One floor a year is needed to carry a 0.78 kg indoor rover with up to 0.2 kg on top; x runs rearward from the front end of its side walls, y from the centre line. It takes 5 mm walls with outer faces at y ±45 (10 mm tabs, 5 mm long, at x 8 and 142; M3 at x 31 and 119), a 5 mm bulkhead at x 24.5 (16 mm tabs at y ±24, M3 at y 0), a 5 mm hatch ending at x 150 (28 mm tab, M3 at y ±22), a caster (M3 at ±16, ±13) and boards (M3 at x 35 and 72, y ±18.5; x 81.5 and 99.5, y ±18). Two 24 mm long motor brackets hang below (M3 at x 111.5 and 127.5, y ±22.2) and bring 50 N sideways, 13.25 mm down; a 16 mm strap rounds a battery from x 106 to 143, motor leads pass at x 58, y ±30, and a sensor's pivot screw at x -26 is reached from below.

The wall tabs are 5 mm long, so a 5 mm plate ends flush with them. It also suits the worst load: 50 N at 13.25 mm makes 660 N mm, and across a bracket's 24 mm less two 3.2 mm holes that is about 9 MPa. A 3 mm plate would see 25 MPa, too much for acrylic with holes in it.

Everything is flat, so I laser-cut it from acrylic sheet. The front is a half-round of 45 mm radius, which carries the caster's front screws and reaches under the sensor. The wall and hatch screws leave only 0.9 mm of plate outside their holes, which the beam would melt, so these are drilled to 3.2 mm. The bracket holes are drilled too, because they line up the wheels. Caster and board holes are cut at 3.6 mm.

The strap passes an 18 mm slot in front of the battery and a notch behind it. The notch is open to the rear, and so is the hatch's. A 6 mm hole lets a screwdriver up to the pivot screw.

The model, in build123d:

```python
"""Floor."""

from build123d import *

AXLE_X = 137
GEARBOX_T = 18.8
T = 5
WIDTH = 90
LENGTH = 150
WALL_Y = (WIDTH - T) / 2
PLAY = 0.3  # of a tab, nut or screw in its slot
TAB_W = 10
TAB_X = (8, LENGTH - 8)
SCREW_X = (31, LENGTH - 31)
WALL_SCREWS = [(x, y) for y in (-WALL_Y, WALL_Y) for x in SCREW_X]
M3_HOLE = 3.2
M3_CUT = 3.6  # the smallest hole that the laser cuts in these plates
BULKHEAD_X = 24.5
BULKHEAD_TAB = 16
BULKHEAD_TAB_Y = 24
MOTOR_Y = WIDTH / 2 - GEARBOX_T  # the gearbox's inner face
BRACKET_BAR = (25.4, 7.94)  # height and thickness: flat bar 1 x 5/16 inch
BRACKET_X = 17.5  # its middle, ahead of the shaft
BRACKET_HOLE_PITCH = 16
BRACKET_SCREWS = [(AXLE_X - BRACKET_X + way * BRACKET_HOLE_PITCH / 2, side * (MOTOR_Y - BRACKET_BAR[1] / 2)) for side in (-1, 1) for way in (-1, 1)]
LEAD_SLOT = (11, 5)
LEAD_SLOT_Y = 30
CASTER_HOLES = (32, 26)
PAN_X = -26
HORN_ACCESS = 6  # hole for a screwdriver to the sensor's pivot screw, with the sensor's plug pulled
DRIVER_X = 53.5
DRIVER_HOLES = (37, 37)
MOTOR_TERMINAL_X = -4.5
POWER_X = 90.5
POWER_HOLES = (18, 36)  # their nuts lie between the motors
PACK = (37, 68, 19)
PACK_X = 124.5
STRAP = (16, 1.5)
STRAP_SLOT = (M3_CUT, STRAP[0] + 2)
HATCH_SCREW_Y = 22
HATCH_SCREWS = [(LENGTH - T / 2, side * HATCH_SCREW_Y) for side in (-1, 1)]
HATCH_GRIP = (28, 14)  # its lower tab, which stands out under the floor for a finger
SIDES = (-1, 1)


def grid(x, y):
    return [(a * x / 2, b * y / 2) for a in SIDES for b in SIDES]


BOARD_SCREWS = [(middle + x, y) for middle, holes in ((DRIVER_X, DRIVER_HOLES), (POWER_X, POWER_HOLES)) for x, y in grid(*holes)]


def plate_outline():
    """The floor's outline: a half-round nose, with the notches and screw holes of the walls."""
    with BuildSketch() as outline:
        Rectangle(LENGTH, WIDTH, align=(Align.MIN, Align.CENTER))
        Circle(WIDTH / 2)
        with Locations(*[(x, side * WIDTH / 2) for x in TAB_X for side in SIDES]):
            Rectangle(TAB_W + PLAY, 2 * T, mode=Mode.SUBTRACT)
        with Locations(*WALL_SCREWS):
            Circle(M3_HOLE / 2, mode=Mode.SUBTRACT)
    return outline.sketch


outline = plate_outline()
with BuildPart() as floor:
    with BuildSketch():
        add(outline)
        with Locations(*[(BULKHEAD_X, side * BULKHEAD_TAB_Y) for side in SIDES]):
            Rectangle(T + PLAY, BULKHEAD_TAB + PLAY, mode=Mode.SUBTRACT)
        with Locations((LENGTH, 0)):  # the hatch's lower stop, and the strap's way ahead of it
            Rectangle(2 * T, HATCH_GRIP[0] + PLAY, mode=Mode.SUBTRACT)
            Rectangle(2 * (LENGTH - PACK_X) - PACK[0], STRAP_SLOT[1], mode=Mode.SUBTRACT)
        with Locations((PACK_X - (PACK[0] + STRAP_SLOT[0]) / 2, 0)):
            RectangleRounded(*STRAP_SLOT, 1, mode=Mode.SUBTRACT)
        with Locations(*BRACKET_SCREWS, *HATCH_SCREWS):
            Circle(M3_HOLE / 2, mode=Mode.SUBTRACT)
        with Locations((PAN_X, 0)):
            Circle(HORN_ACCESS / 2, mode=Mode.SUBTRACT)
        with Locations(*[(DRIVER_X - MOTOR_TERMINAL_X, side * LEAD_SLOT_Y) for side in SIDES]):
            SlotOverall(*LEAD_SLOT, mode=Mode.SUBTRACT)
        with Locations((BULKHEAD_X, 0), *BOARD_SCREWS, *grid(*CASTER_HOLES)):
            Circle(M3_CUT / 2, mode=Mode.SUBTRACT)
    extrude(amount=T)

result = floor.part
```
